Two ball bearings share a 30.02 mm bore in a shaft encoder, and this part keeps their outer rings 3 mm apart while a 30 N preload squeezes them together. The rings' flat faces reach from 25.8 to 29.4 mm in diameter. Inside them turn inner rings 21.2 mm across, which must stay free. Any tilt between the bearings shows up as wobble of the encoder's disc. The yearly need is 20,000.

Tilt matters here, not strength: 30 N on the contact ring between 26.5 and 29.4 mm, about 127 mm², is only 0.24 MPa. So the part is a plain ring with no features, turned from free-cutting steel tube, and both faces are ground parallel to 3 mm.

The outside is 29.92 mm, which drops into the bore with 0.1 mm of play, because the ring needs no centring of its own. The 26.5 mm bore keeps contact on the outer rings alone and clears the turning inner rings by 2.65 mm all round.

CAD program (FreeCAD, mm):

```python
"""Bearing spacer."""

import FreeCAD as App
import Part
from FreeCAD import Vector

BEARING_D = 30
SPACER_L = 3
SPACER_BORE = 26.5
SPACER_PLAY = 0.08
outside = BEARING_D - SPACER_PLAY
bore = SPACER_BORE
height = SPACER_L

ring = Part.makeCylinder(outside / 2, height).cut(Part.makeCylinder(bore / 2, height))

result = ring
Part.show(result)
```
